- Upright rib in a cargo aircraft's equipment bay. It supports the bay's cover and keeps a wing-joining plate from buckling.
- Datum: y aft from the wing's leading edge, z up from the ground.
- Below: shelf, top face at z = 1086.
- Above: removable 0.5 mm cover. Its outer face follows straight lines through (y, z) = (-400, 1192), (-120, 1250) and (90, 1276), then almost level; radii of 1,300 and 1,100 blend the last two corners. M4 cover screws at y = -270 and -20.
- Behind: front face of the plate at y = 190; plate 10 thick, z = 1160 to 1256. It carries 25 kN of compression across the aircraft, 37 kN with the factor. Ribs stand 260 apart.
- In front: a frame's flange ends at y = -380.
- Cables up to 8 mm thick cross the bay between y = -160 and -100, at z = 1150 to 1199, most of them at 1184. Two brake hoses cross at y = -250, z = 1150 to 1168.
- 288 a year.

The plate wants to bow fore and aft, so the rib has to act as a stiff web lying in that direction. Taking 2% of 37 kN as the restraining force gives about 750 N, which is little for a deep web. I cut it from 1 mm 6061-T6 and fold its flanges on the brake, which needs no tooling of its own.

The rear flange meets the plate with two 4.8 mm rivets, at z = 1176 and 1240, so it resists tilting as well as bowing. The bottom flange takes three 3.2 mm rivets into the shelf. Along the top I fold two short flanges, only where the cover runs straight, and each has a 5.4 mm hole for a clinched M4 nut, because the cover must come off from outside.

Four holes of 70 to 100 mm lighten the web and let the cables through. The front one is the smallest, because the web is shallowest there. An 8 mm cable at y = -160 passes only 5.5 mm from the edge of the second hole, and on bare 1 mm sheet vibration could chafe it through. So I line the two front holes, which take the cables and hoses, with push-on nylon edging for 1 mm sheet, 220 and 283 mm long. It goes on before the cables and hoses go in, and may stand up to 3 mm into the hole, which leaves that cable 2.5 mm clear.

CAD program (build123d, mm):

```python
"""Bay rib."""

import math
from build123d import *

SKIN = 0.5
FRAME = 1.0
THICK = 10.0
BEND = 3  # inside radius of a bend, in thicknesses
TAB, TAB_RIVET = 20, 12  # height of a flange and of its rivet line, from the back of the web
RIVET, BIG_RIVET, RIVET_PLAY = 3.2, 4.8, 0.1
CLINCH_HOLE = {4: 5.4, 5: 6.4}
FIREWALL_Y = -400
TOP = [(FIREWALL_Y, 1192), (-120, 1250, 1300), (90, 1276, 1100), (400, 1279, 1100), (960, 1228, 4000), (2480, 945)]
BAY_RIB_TIES = (1176, 1240)
SHELF_Z, BAY_RIBS = 1085, (-650, -390, -130, 130, 390, 650)
BAY_RIB_HOLES = [(-250, 1150, 70), (-130, 1165, 90), (-10, 1172, 100), (110, 1175, 100)]  # the first two get push-on edging, for the hoses and cables
WING_SPAR_Y = 200


def right_of(a, b):
    """The unit vector to the right of the way from a to b."""
    length = math.dist(a[:2], b[:2])
    return Vector(b[1] - a[1], a[0] - b[0]) / length


def turning(a, b, c):
    """The angle in radians by which the outline turns right at b."""
    p, q = right_of(a, b), right_of(b, c)
    return math.atan2(p.Y * q.X - p.X * q.Y, p.dot(q))


def inset(corners, depth, closed=False):
    """The parallel outline at that depth into the metal."""
    out, last = [], len(corners) - 1
    for k, here in enumerate(corners):
        before, after = corners[k - 1], corners[(k + 1) % len(corners)]
        p = right_of(before, here) if k or closed else right_of(here, after)
        q = right_of(here, after) if k < last or closed else p
        moved = Vector(*here[:2]) + (p + q) * (depth / (1 + p.dot(q)))
        radius = [max(here[2] - depth * math.copysign(1, turning(before, here, after)), 0)] if here[2:] else []
        out.append((moved.X, moved.Y, *radius))
    return out


def outline(corners):
    """A face inside the corners, each rounded by its radius."""
    ends = []
    for before, here, after in zip(corners[-1:] + corners, corners, corners[1:] + corners[:1]):
        point, radius = Vector(*here[:2]), sum(here[2:])
        angle = turning(before, here, after)
        reach = radius * math.tan(abs(angle) / 2)
        ends.append((point + (Vector(*before[:2]) - point).normalized() * reach, point + (Vector(*after[:2]) - point).normalized() * reach, math.copysign(radius, angle)))
    with BuildSketch(mode=Mode.PRIVATE) as sketch:
        with BuildLine():
            for (start, end, radius), following in zip(ends, ends[1:] + ends[:1]):
                if radius:
                    RadiusArc(start, end, radius)
                Line(end, following[0])
        make_face()
    return sketch.sketch


def strip(corners, gauge):
    """The section of a bent or rolled sheet whose outer face follows the corners."""
    return outline(corners + inset(corners, gauge)[::-1])


def flat_at(corners, k, y, depth=0.0):
    """The point at y on the k-th straight of a (y, z) outline, at that depth under it."""
    (y0, z0), (y1, z1) = corners[k][:2], corners[k + 1][:2]
    point = Vector(y, z0 + (z1 - z0) * (y - y0) / (y1 - y0)) + right_of(corners[k], corners[k + 1]) * depth
    return point.X, point.Y


def straight_at(corners, y):
    return next(k for k, (a, b) in enumerate(zip(corners, corners[1:])) if min(a[0], b[0]) <= y <= max(a[0], b[0]))


def level(corners, y, depth=0.0):
    """Height and slope at y of the face that lies at that depth under a (y, z) outline."""
    (y0, z0), (y1, z1) = (flat_at(corners, straight_at(corners, y), y + step, depth) for step in (0, 1))
    slope = (z1 - z0) / (y1 - y0)
    return z0 + slope * (y - y0), slope


def spot(at, outward):
    """The place of a fastener: its head bears at this point and faces outward."""
    return Plane(at, z_dir=outward).location


def on_flat(corners, k, x, y, depth=0.0):
    """A fastener's place on the k-th straight of a (y, z) outline."""
    inward = right_of(corners[k], corners[k + 1])
    return spot((x, *flat_at(corners, k, y, depth)), (0, -inward.X, -inward.Y))


def on_skin(corners, x, y, depth=0.0):
    return on_flat(corners, straight_at(corners, y), x, y, depth)


def sunk(places, depth):
    return [place * Pos(0, 0, -depth) for place in places]


def drills(places, d, depth=14):
    """Cutters for holes at these places, for add(..., mode=Mode.SUBTRACT)."""
    bit = Solid.make_cylinder(d / 2, depth + 3, Plane.XY.offset(-depth))
    return [bit.moved(place) for place in places]


def rivet_holes(places, d=RIVET):
    return drills(places, d + RIVET_PLAY, 9)


def setback(gauge):
    """How far a web's edge lies inside the outer face of its flange."""
    return (BEND + 1) * gauge + 1


def flange(a, b, gauge, height=TAB, web=Plane.YZ, lean=0):
    """A flange bent up from a web that lies on that plane; its outer face runs from a to b, and leans over the web by that slope."""
    section = Plane(web.from_local_coords(a), x_dir=web.from_local_coords(right_of(a, b)) - web.origin, z_dir=web.from_local_coords(a) - web.from_local_coords(b))
    up = math.copysign(1, section.y_dir.dot(web.z_dir))
    corners = [(setback(gauge) + 1, 0), (0, 0, (BEND + 1) * gauge), (lean * height, up * height)]
    return Solid.extrude(section * strip(corners if up > 0 else corners[::-1], gauge).face(), web.from_local_coords(b) - web.from_local_coords(a))


def tab_on(corners, k, y0, y1, under):
    """The ends of a flange from y0 to y1 on the k-th straight of an outline, under a skin of that thickness."""
    return tuple(flat_at(corners, k, y, under) for y in sorted((y0, y1), reverse=corners[k][0] > corners[k + 1][0]))


def plate(plane, corners, gauge, rounds=(), windows=(), flanges=(), holes=()):
    """A web on that plane, pierced by round holes (u, v, diameter) and windows, with flanges (from, to[, height, lean]) folded toward its normal."""
    with BuildPart() as piece:
        with BuildSketch(plane):
            add(outline(corners))
            for window in windows:
                add(outline(window), mode=Mode.SUBTRACT)
            for u, v, d in rounds:
                with Locations((u, v)):
                    Circle(d / 2, mode=Mode.SUBTRACT)
        extrude(amount=gauge, dir=plane.z_dir)
        for a, b, *form in flanges:
            height, lean = form or (TAB, 0)
            add(flange(a, b, gauge, height, plane, lean))
        if holes:
            add(holes, mode=Mode.SUBTRACT)
    return piece.part


Y = Vector(0, 1, 0)
UP = (0, 0, 1)
MAIN_Y = WING_SPAR_Y
SHELF_TOP = SHELF_Z + FRAME


def bay_rib_ties(lines=BAY_RIBS):
    """Rivets from behind, through a frame's 1 mm web and the 10 mm plate ahead of it, which the ribs keep from buckling."""
    return [spot((x, MAIN_Y + FRAME, z), Y) for x in lines for z in BAY_RIB_TIES]


def bay_rib_rivets(x):
    return [spot((x, y, SHELF_TOP + FRAME), UP) for y in (-320, -70, 160)]


def bay_rib_screws(x):
    return [on_skin(TOP, x, y) for y in (-270, -20)]


deep, low = SKIN + setback(FRAME), SHELF_TOP + setback(FRAME)
start, beam = FIREWALL_Y + 28, MAIN_Y - THICK
end = beam - setback(FRAME)
corners = [(start, low, 3), (start, level(TOP, start, deep)[0], 3), *inset(TOP, deep)[1:3], (end, level(TOP, end, deep)[0], 3), (end, low, 3)]
flanges = [tab_on(TOP, 0, -360, -180, SKIN), tab_on(TOP, 1, -60, 20, SKIN), ((end - 12, SHELF_TOP), (start + 12, SHELF_TOP))]
flanges.append(((beam, BAY_RIB_TIES[1] + 12), (beam, BAY_RIB_TIES[0] - 12)))
holes = rivet_holes(bay_rib_rivets(TAB_RIVET)) + rivet_holes(sunk(bay_rib_ties([TAB_RIVET]), THICK), BIG_RIVET)

result = plate(Plane.YZ, corners, FRAME, BAY_RIB_HOLES, flanges=flanges, holes=holes + drills(bay_rib_screws(TAB_RIVET), CLINCH_HOLE[4], 4))
```
